A subsea saw of 4.1 t hangs from its umbilical. This plate, at the top of the frame, takes the whole lift: 80 kN upward when swell doubles the weight.

Datum: the plate's centre.
- Welded in between two side plates, inner faces at ±245 mm, and two cheeks, inner faces at ±130 mm. An arch in each cheek leaves the middle of the plate's long edge free, over 170 mm at the underside and 105 mm at the top.
- Above: the umbilical's socket, with a 230 mm flange, 25 mm thick, and six holes for M16 on a 196 mm circle, the first on the long axis.
- Below: a termination box with six holes for M10 on the same circle, turned by 30°. Its neck, 66 mm wide, rises 24 mm and mustn't reach the socket.
- An earth lug for M8 needs a place underneath, outside the flanges.
- Two a year.

The neighbours set the outline, 490 x 260 mm, so thickness is the main choice. I take 25 mm S355: the neck ends 1 mm below the top, and the M16 screws get 25 mm of thread.

For strength I treat the middle as a strip 245 mm wide, simply resting on the two cheeks. Four screws 45 mm from a cheek and two at mid-span give 2.9 kNm. Without the central hole and two threads, 143 mm of width remains, which sees about 200 MPa. As the cheeks are arched, the strip rests only beside the arches and bends lengthwise too: 40 kN a side, borne about 104 mm from the centre, give 1.5 kNm on 170 mm of remaining width, or about 90 MPa. Both figures lie well under the 345 MPa at which S355 of this thickness yields, and the welds to the side plates take a share of the load.

The plate is laser-cut, with a 70 mm hole for the neck. Its threads come from a drill jig: six M16 and six M10 alternate on one circle, so the two sets don't meet in the plate. An M8 thread for the earth sits 170 mm out.

The model, in CadQuery:

```python
"""Head plate. The origin is the centre of its underside; Z points up, to the socket."""

import cadquery as cq

PLATE = 20
THICK = 25
FRAME_WIDTH = 530
INSIDE = FRAME_WIDTH / 2 - PLATE
HEAD_GAP = 260
EARTH_STUD = (-170, 16)
SOCKET_CIRCLE = 196
CORE_WAY = 50

plate = (
    cq.Workplane("XY")
    .box(2 * INSIDE, HEAD_GAP, THICK, centered=(True, True, False))
    .faces(">Z")
    .workplane(origin=(0, 0, 0))
    .hole(CORE_WAY + 20)
    .polarArray(SOCKET_CIRCLE / 2, 0, 360, 6)
    .hole(16)
    .polarArray(SOCKET_CIRCLE / 2, 30, 360, 6)
    .hole(10)
    .pushPoints([EARTH_STUD])
    .hole(8)
)

result = plate
```
